- Job: close one end of an outlet spout under the trough of a screw conveyor for grain, meal or dry sand. Each spout has two of these.
- Heights are taken from the screw's axis, lengths from the middle of the spout.
- Trough: outside radius 175.5 mm. Its bottom is cut away for 250 mm each way.
- Spout sides: two upright 3 mm plates, inner faces 345 mm apart, reaching 250 mm each way. They run from 32 mm to 240 mm below the axis.
- Outlet flange: lies below the walls, top face 240 mm below the axis, opening 345 x 500 mm.
- No ledge may hold material inside the spout, and no dust may leak out.
- Load: falling material with pieces up to 8 mm, sand at up to 60 °C.
- Quantity: 480 a year.

The spout needs a dust-tight end that follows a round trough and leaves no ledge. One flat piece does this, laser-cut from 3 mm S235 sheet and welded to its four neighbours, then painted with them.

The plate is 351 mm wide: the 345 mm opening plus both 3 mm sides. It therefore covers the sides' end edges and finishes flush with their outer faces. Standing just outside the 500 mm opening, its inner face lines up with the cut edge of the trough.

The top is cut to a radius of 175.5 mm, the trough's own outside, so the weld follows a closed joint. This leaves 64.5 mm of height in the middle. At each side a horn rises to the top of the side plate, 208 mm above the flange, and narrows to 3 mm at its tip. A plate with a straight top would leave those two corners open.

The model, in build123d:

```python
"""Spout end, built flat on XY.

The origin is on the screw's axis, with Y up. Z is the thickness, from the plate's own face and not from the spout's middle.
AXIS_Z and SPOUT_Z are heights above the floor.
"""

from math import sqrt
from build123d import *

SHEET = 3
AXIS_Z = 300
SCREW_D = 315
SCREW_CLEARANCE = 15
TROUGH_R = SCREW_D / 2 + SCREW_CLEARANCE
TROUGH_OUT_R = TROUGH_R + SHEET
SPOUT_Z = 60  # top of its flange
SPOUT_H = AXIS_Z - sqrt(TROUGH_OUT_R**2 - TROUGH_R**2) - SPOUT_Z  # its sides are flush with the trough's, and end on the round
FROM_EDGE = (Align.CENTER, Align.MIN)

with BuildPart() as end:
    with BuildSketch():
        with Locations((0, SPOUT_Z - AXIS_Z)):
            Rectangle(2 * TROUGH_OUT_R, SPOUT_H, align=FROM_EDGE)
        Circle(TROUGH_OUT_R, mode=Mode.SUBTRACT)
    extrude(amount=SHEET)

result = end.part
```
